Two gas cylinders beside a router's vertical ram carry its weight. Each stands on a bracket that reaches forward from a steel upright.

Datum: cylinder axis at its underside; x away from the ram, y to the rear.
- Cylinder foot: 80 mm square, 14 mm thick, for M8 × 30 screws on a 62 mm square.
- The cylinder is lowered in from above with its rod, which ends in a clevis 32 mm square.
- The upright's front face lies at y 272, from x 20 to x 140. Its corners are rounded to 16 mm, so it is flat from x 36 to 124.
- The ram's side passes at x −80, and a plate moving with it at y 300, with screw heads out to y 288.
- On the right of the machine an energy chain travels past in front of the bracket, its near side at y −50.
- The cylinder presses down with up to 2.4 kN when the relief valve opens.
- Dust; one left and one right on each machine, 24 a year in all.

The load stands 272 mm in front of its support, so bending at the upright governs. The plate meets the flat of the upright from x 36 to 124, a joint 88 mm long. At 20 mm thick the stress there is 2,400 × 272 / (88 × 20² / 6) = 111 MPa, against 225 MPa yield for S235 of this thickness. That thickness also holds the 16 mm of M8 thread left under the cylinder's foot.

It is laser-cut from plate and welded to the upright. A flat part can be turned over, so one cut shape serves left and right.

The outline is 90 mm wide under the cylinder and widens outwards to 170 mm at the back, toward the upright. Its inner edge stays straight, 35 mm clear of the ram. Its front edge clears the energy chain by 5 mm, so it must not grow forwards. The 52 mm hole passes the clevis, which measures 45 mm across its corners.

The part in FreeCAD (millimetres):

```python
"""Cylinder bracket, as it lies on the right: z = 0 is its underside, and the brief's datum is on its top, at z = 20."""

import FreeCAD as App
import Part
from FreeCAD import Vector

UP = Vector(0, 0, 1)
PLATE_T = 25
SEAT_STOCK = 4
SEAT_T = PLATE_T - SEAT_STOCK
BLOCK_H = 60
RAM_Y = 990
RAM = 280
STANDOFF = (160, 160, 12)
ROD_X = 220
RISER_T = 45 - SEAT_STOCK
SADDLE_W = 720
UPRIGHT = (120, 150, 8)
SADDLE_FRONT = RAM_Y + RAM / 2 + STANDOFF[1] + SEAT_T + BLOCK_H + RISER_T
CYLINDER_BOLTS = 62
BRACKET_T = 20


def row(count, pitch, middle=0):
    return [middle + (k - (count - 1) / 2) * pitch for k in range(count)]


def corners(w, h, x=0, y=0):
    return [(u, v) for u in row(2, w, x) for v in row(2, h, y)]


def on(z, points):
    return [Vector(x, y, z) for x, y in points]


def holes(d, depth, mouths, face=UP):
    """Holes that start at mouths, on a face that looks along face."""
    return [Part.makeCylinder(d / 2, depth, m, face * -1) for m in mouths]


def outline(points):
    return Part.Face(Part.makePolygon(on(0, points + points[:1])))


back = SADDLE_FRONT - UPRIGHT[1] - RAM_Y
part = outline([(-45, -45), (45, -45), (SADDLE_W / 2 - ROD_X - 15, back - 40), (SADDLE_W / 2 - ROD_X - 15, back), (-45, back)]).extrude(UP * BRACKET_T)
part = part.cut(Part.makeCylinder(26, BRACKET_T))
part = part.cut(holes(8, BRACKET_T, on(BRACKET_T, corners(CYLINDER_BOLTS, CYLINDER_BOLTS))))

result = part
Part.show(result)
```
